A 750 mm butterfly valve's disc hangs between two short shafts. This is the lower one. It carries half the water load and follows the disc, but does not drive it. Distances run down the axis from the disc's centre.

- Disc hub: bore 63.4 mm, from 245 to 365.
- A cross pin through hub and shaft at 302, tapered 1:50, 16 mm across at 58 mm behind the axis and widening to the front.
- Rubber liner, which must grip the shaft: hole 61 mm, from 363 to 381.
- Plain bush, PTFE-lined: bore 63.5 mm, from 383 to 504.
- Thrust pad: its face at 530 carries the weight of disc and shafts.
- Load: 218 kN across the shaft, passed from hub to bush.
- Raw water can reach it.
- The fitter pushes it in from below, must turn it until the pin holes line up, and must be able to draw it out years later.
- Yearly need: 200.

218 kN over a 63.35 mm section is 69 MPa of mean shear. The bush starts 18 mm from the hub, which keeps the bending arm short. I choose martensitic stainless 420, quenched and tempered to 800 MPa, because it resists the water and is hard enough to run in a PTFE-lined bush.

The shaft is a plain bar, 285 mm long, from 245 to the thrust pad at 530. One diameter ground all along serves hub, rubber and bush, with 0.05 mm of play in the hub and 0.15 in the bush. Chamfers of 2 mm lead it through the 61 mm rubber hole.

The taper hole is drilled in steps and reamed. Its mouths are countersunk to 22 mm, so that no raised edge scores the hub's bore as the shaft slides in. The front mouth sets this size: at its sides the shaft's curve drops 1.3 mm, where a 20 mm countersink would be only 17.5 mm across and the hole is 17.8, so two short sharp edges would stay. The 22 mm one is 19.5 mm across there and clears the hole all round. An M16 thread, 30 deep, in the lower end takes a bolt, which first turns the shaft to meet the pin and later pulls it out.

CAD program (CadQuery, mm):

```python
"""Lower shaft. Z runs up from the disc's centre, so distances down the axis are negative; the front is at -Y."""

import cadquery as cq

PITCH = {6: 1, 8: 1.25, 12: 1.75, 16: 2, 20: 2.5, 31.75: 25.4 / 7}
FOOT = 542
PIN_AT = (316, 272, -302)
PIN_FRONT = 67
PIN_D = 16
PIN_TAPER = 50
PIN_BACK = 58
PIN_MOUTH = 22
SHAFT_D = 63.35
SHAFT_IN = 245
SHAFT_EDGE = 2
PULLER = 16
PAD_T = 12
THREAD_DEPTH = {"base": 24, "mount": 29, "cover": 13, "barrel": 22, "lid": 14, "pointer": 12, "gland": 22, "puller": 30}


def pin_d(front):
    """The taper's diameter so far in front of the shaft's axis."""
    return PIN_D + (front + PIN_BACK) / PIN_TAPER


def pin_hole(z):
    return (
        cq.Workplane("YZ", origin=(0, 0, z))
        .moveTo(-PIN_FRONT, 0)
        .lineTo(-PIN_FRONT, pin_d(PIN_FRONT) / 2)
        .lineTo(PIN_FRONT, pin_d(-PIN_FRONT) / 2)
        .lineTo(PIN_FRONT, 0)
        .close()
        .revolve(360, (0, 0), (1, 0))
    )


lower = (
    cq.Workplane("XY", origin=(0, 0, PAD_T - FOOT))
    .circle(SHAFT_D / 2)
    .extrude(FOOT - PAD_T - SHAFT_IN)
    .edges("%CIRCLE")
    .chamfer(SHAFT_EDGE)
    .faces("<Z")
    .workplane()
    .cboreHole(
        round(PULLER - PITCH[PULLER], 1),
        PULLER,
        THREAD_DEPTH["puller"],
        depth=THREAD_DEPTH["puller"] + 2 * PITCH[PULLER],
    )
)

for z in PIN_AT[2:]:
    lower = lower.cut(pin_hole(z))
    for side in ("XZ", "ZX"):
        mouth = cq.Workplane(side, origin=(0, 0, z)).workplane(offset=SHAFT_D / 2)
        lower = (
            lower.copyWorkplane(mouth)
            .pushPoints([(0, 0)])
            .cskHole(PIN_D, PIN_MOUTH, 90, depth=PIN_MOUTH)
        )

result = lower
```
